One hub is to serve both drive wheels and the cutting disc of a robotic mower, which makes 180,000 a year. Take the face that carries the wheel or disc as datum. That plastic part is 3.5 mm thick there, with an 18.2 mm centre hole and three 4.5 mm holes on a 29 mm circle for M4 × 10 screws on 1 mm washers. The shaft comes from behind: 10 mm round with two flats 8 mm apart, from a shoulder, at least 11.6 mm across, 12 mm behind the datum to 2.6 mm in front of it, where an M5 screw with a 15 mm washer pulls the hub tight. Peak torque is 7 N m, and one wheel may carry 104 N. Room behind the datum is 41 mm across for the first 8 mm, then only 21 mm. It gets wet.

The flats decide the material. Each bears on half its 6 mm width, with the pressure rising to a peak at the edge. That equals 1.5 mm at full pressure on a lever of 2 mm, over 14.6 mm of length: 7,000 / (2 × 1.5 × 2 × 14.6) = 80 MPa at the peak. That would creep in plastic, but aluminium A380 carries it. At 180,000 a year the hub is die cast; the bore is then broached to 10.06 mm, 8.06 mm across the flats, and the flange drilled and tapped.

The flange is 40 mm across and 6 mm thick, which gives the M4 screws 5.5 mm of thread. An 18 mm spigot, 3 mm high, centres the wheel or disc and stays below its 3.5 mm floor. Behind the flange an 18 mm boss brings the length to 15 mm and passes the 21 mm opening.

The shaft ends 0.4 mm short of the spigot's face, so the washer presses the hub on to the shoulder and not on to the shaft's end.

CAD program (build123d, mm):

```python
"""Hub. Carries a wheel or the disc on its face z = 0. Two flats drive it with 80 MPa at the peak torque, and its screw presses it on the shoulder with 130"""

import math
from build123d import *

DRAFT = 1.0
HUB_D, HUB_PILOT, HUB_PCD, HUB_L, SHAFT_END, SHAFT_FLAT = 40, 18, 29, 15, 10, 4


def tan(degrees):
    return math.tan(math.radians(degrees))


def polar(radius, degrees):
    return radius * math.cos(math.radians(degrees)), radius * math.sin(math.radians(degrees))


def circle_of(radius, count, first=0):
    return [polar(radius, first + 360 * k / count) for k in range(count)]


def oblong(width, height, radius=0, at=(0, 0)):
    return [(at[0] + i * width / 2, at[1] + j * height / 2, radius) for i, j in ((1, -1), (1, 1), (-1, 1), (-1, -1))]


def outline(corners, z=0, grow=0):
    """The closed wire through corners (x, y, radius), moved outward by grow."""
    points = [Vector(c[0], c[1], z) for c in corners]
    hand = math.copysign(1, sum(a.cross(b).Z for a, b in zip(points, points[1:] + points[:1])))
    stops = []
    for k, p in enumerate(points):
        a, b = (p - points[k - 1]).normalized(), (points[(k + 1) % len(points)] - p).normalized()
        turn = math.atan2(a.cross(b).Z, a.dot(b))
        p += Vector(a.Y + b.Y, -a.X - b.X) * (hand * grow / (1 + a.dot(b)))
        if len(corners[k]) > 2 and corners[k][2]:
            r = max(corners[k][2] + grow * hand * math.copysign(1, turn), 0.3)
            leg = r * abs(math.tan(turn / 2))
            stops.append((p - a * leg, p + (b - a).normalized() * (r / math.cos(turn / 2) - r), p + b * leg))
        else:
            stops.append((p,))
    edges = []
    for here, there in zip(stops, stops[1:] + stops[:1]):
        edges += [Edge.make_three_point_arc(*here)] if len(here) > 1 else []
        edges.append(Edge.make_line(here[-1], there[0]))
    return Wire(edges)


def stack(*levels, at=Plane.XY):
    """A ruled solid through levels (corners, z, grow)."""
    return at * Solid.make_loft([outline(*level) for level in levels], ruled=True)


def prism(corners, z0, z1, grow=0, draft=DRAFT, at=Plane.XY):
    """An outline at z0, drawn to z1 with its sides leaning in by draft."""
    if not draft:
        return at * Solid.extrude(Face(outline(corners, z0, grow)), (0, 0, z1 - z0))
    return stack((corners, z0, grow), (corners, z1, grow - abs(z1 - z0) * tan(draft)), at=at)


def turned(profile, xy=(0, 0), at=Plane.XY):
    """A section (r, z, corner radius) revolved about the upright through xy."""
    return at * (Pos(*xy) * Solid.revolve(Plane.XZ * Face(outline(profile)), 360, Axis.Z))


def post(d, z0, z1, xy=(0, 0), draft=0, at=Plane.XY):
    """A round pin or hole of diameter d at z1, widening toward z0 by draft."""
    return turned([(0, z0), (d / 2 + abs(z1 - z0) * tan(draft), z0), (d / 2, z1), (0, z1)], xy, at)


def flatted(d, flat, z0, z1):
    """A round section with two flats, which lie at x = flat and -flat."""
    return common(post(d, z0, z1), prism(oblong(2 * flat, 2 * d), min(z0, z1) - 1, max(z0, z1) + 1, draft=0))


def common(first, *others):
    """What all the solids share."""
    for other in others:
        first = Compound((first & other).solids())
    return first


def cut(*shapes):
    add([solid for shape in shapes for solid in shape.solids()], mode=Mode.SUBTRACT)


def join(*shapes):
    add([solid for shape in shapes for solid in shape.solids()])


HUB_FLANGE, HUB_TOP, HUB_BORE, HUB_FLAT = 6, 3, SHAFT_END + 0.06, SHAFT_FLAT + 0.03

with BuildPart() as hub:
    join(turned([(0, HUB_TOP), (HUB_PILOT / 2 - 0.6, HUB_TOP), (HUB_PILOT / 2 - 0.05, HUB_TOP - 0.6), (HUB_PILOT / 2, 0), (HUB_D / 2, 0), (HUB_D / 2 - 0.3, -HUB_FLANGE, 1),
                 (HUB_PILOT / 2, -HUB_FLANGE, 1), (HUB_PILOT / 2 - 0.3, HUB_TOP - HUB_L), (0, HUB_TOP - HUB_L)]))
    cut(flatted(HUB_BORE, HUB_FLAT, -15, 5), *(post(4, -8, 1, xy) for xy in circle_of(HUB_PCD / 2, 3)))

result = hub.part
```
